A power cabinet of up to 300 kg is rolled into place and then stands on four screw feet. This part is its bottom. Measure x from the middle, y back from the front-cover plane, z from the floor.

- Castor plates lie under it at z 63, centred at x ±128, y 114 and 576. Each has four M6 bolts on a 64 mm square. Across each pair, a 2 mm steel channel, 362 × 94 mm and 24.8 mm tall, lies on the floor; the same bolts hold it, and it carries the lowest shelves.
- Four M12-threaded foot blocks, 25 × 30 mm in plan and 16 mm tall from z 61, are to be held at x ±195, y 35 and 655. During levelling, two opposite blocks can carry nearly all the weight, 1,470 N each.
- Two walls stand on its floor from y 80 to 590, with M4 screws from below at x ±192, y 100, 335 and 570. The walls are earthed, and these screws are to earth this part too.
- Side panels bear on it at x ±218.8, with M3 screws at y 168, 348 and 528, z 76. Their folded edges leave y 1.2 to 687.6 free.
- The frame's posts begin at z 91.
- Dry room; the front edge shows.
- 1,500 a year.

Everything the cabinet weighs passes through this floor, so I fold it from 2 mm DC01 steel as a tray, 437.6 × 685.4 mm, with 27 mm flanges on all four sides. The flanges stiffen the floor and give the side panels a face to screw to. They stop at z 90, just under the posts.

The foot blocks sit in windows 0.1 mm larger than themselves and are welded in, so the floor locates them. The rear feet stand 65 mm behind the walls: 1,470 N × 65 mm puts up to 96 N·m into a rear corner. A side flange with 40 mm of floor has a section modulus of about 400 mm³, so alone it would see 240 MPa there, and some 165 MPa at the front, where the foot stands 45 mm ahead of the wall. DC01 may yield at 140 MPa, so the flange alone is too weak. A 6 × 25 mm flat bar of S235 therefore runs along each side, upright at x 207.5 to 213.5 and y 20 to 670, welded to the floor and the foot blocks. Its floor welds are 3 mm stitches along the inner side, which clear the walls. The bar raises the section modulus to about 1,275 mm³, and that brings a rear corner down to about 75 MPa and a front one to 52 MPa. It still needs a load test.

Six M3 collars are drawn inward from the side flanges. They give 3 mm of thread and need no loose nuts. They are tapped before the flat bars go in, which stand 2.3 mm behind them. Castor holes are 6.6 mm and wall holes 4.5 mm.

The blank is punched from the outside, which leaves the burr inside, and powder coated after welding, with the M3 and M12 threads plugged and the wall screws' seats under the floor masked, so that the threads stay clear and the screws earth the tray. The front flange also has three 7 mm and four 3.4 mm holes.

The model, in CadQuery:

```python
"""Base."""

import cadquery as cq

WIDTH = 440
DEPTH = 690
SHEET = 1.2
PLATE = 2
CORNER = 2.5  # a flange ends twice this far short of the next one's outer face
BASE_Z = 63
FIRST_ROW = 91
FLOOR_Z = BASE_Z + PLATE
INSIDE = WIDTH / 2 - SHEET
BACK = DEPTH - SHEET
PAINT_GAP = 0.5
CASTOR_X = 128
CASTOR_Y = (114, 576)
CASTOR_BOLTS = 64
FOOT_X = 195
FOOT_Y = (35, 655)
FOOT_PLATE = (25, 30, 16)
SIDE_BAR = (6, 25)  # flat bar of S235, upright
M3_CLEAR = 3.4
M4_CLEAR = 4.5
SIGNS = (-1, 1)

CASTORS = [(s * CASTOR_X, y) for y in CASTOR_Y for s in SIGNS]
FOOT_SEATS = [(s * FOOT_X, y) for y in FOOT_Y for s in SIGNS]
BOLT_GRID = [(a * CASTOR_BOLTS / 2, b * CASTOR_BOLTS / 2) for a in SIGNS for b in SIGNS]
CASTOR_SEATS = [(cx + x, cy + y) for cx, cy in CASTORS for x, y in BOLT_GRID]
BASE_SEATS = [(s * 192, y) for s in SIGNS for y in (100, 335, 570)]
TO_BASE = [(y, 76) for y in (168, 348, 528)]

top, gap, front, rear = FIRST_ROW - 1, 2 * CORNER, SHEET + PAINT_GAP, BACK - SHEET - PAINT_GAP


def bent(width, length, t=PLATE):
    """Bent sheet along Y: a floor with a flange up each side."""
    height = top - BASE_Z
    outer = (
        cq.Workplane("XY")
        .box(width, length, height, centered=(True, True, False))
        .edges("|Y and <Z")
        .fillet(2 * t)
    )
    inner = (
        cq.Workplane("XY")
        .box(width - 2 * t, length, height, centered=(True, True, False))
        .edges("|Y and <Z")
        .fillet(t)
        .translate((0, 0, t))
    )
    return outer.cut(inner)


base = (
    bent(2 * INSIDE, rear - front - 2 * gap)
    .union(bent(rear - front, 2 * (INSIDE - gap)).rotate((0, 0, 0), (0, 0, 1), 90))
    .translate((0, (front + rear) / 2, BASE_Z))
)

floor = cq.Workplane("XY", origin=(0, 0, FLOOR_Z))
base = (
    base.copyWorkplane(floor)
    .pushPoints(CASTOR_SEATS)
    .hole(6.6, PLATE)
    .copyWorkplane(floor)
    .pushPoints(BASE_SEATS)
    .hole(M4_CLEAR, PLATE)
    .copyWorkplane(floor)
    .pushPoints(FOOT_SEATS)
    .rect(FOOT_PLATE[0] + 0.1, FOOT_PLATE[1] + 0.1)
    .cutBlind(-PLATE)
)

front_flange = cq.Workplane("XZ", origin=(0, front, 0))
base = (
    base.copyWorkplane(front_flange)
    .pushPoints([(x, 76) for x in (-176, 0, 176)])
    .hole(7, PLATE)
    .copyWorkplane(front_flange)
    .pushPoints([(s * x, 78) for x in (67, 193) for s in SIGNS])
    .hole(M3_CLEAR, PLATE)
)

# Flat bars that stiffen the sides, welded to the floor and the foot blocks
base = base.union(
    cq.Workplane("XY", origin=(0, sum(FOOT_Y) / 2, FLOOR_Z))
    .pushPoints([(s * (FOOT_X + (FOOT_PLATE[0] + SIDE_BAR[0]) / 2), 0) for s in SIGNS])
    .box(SIDE_BAR[0], FOOT_Y[1] - FOOT_Y[0] + FOOT_PLATE[1], SIDE_BAR[1], centered=(True, True, False))
)

# Tapped collars, drawn out of the sheet's far side
thread, height = 3, 1
for s in SIGNS:
    side = cq.Workplane("YZ", origin=(s * INSIDE, 0, 0)).pushPoints(TO_BASE)
    collars = side.circle((thread + PLATE) / 2).extrude(-s * (PLATE + height))
    bores = side.circle(thread / 2).extrude(-s * (PLATE + height), combine=False)
    base = base.union(collars).cut(bores)

result = base
```
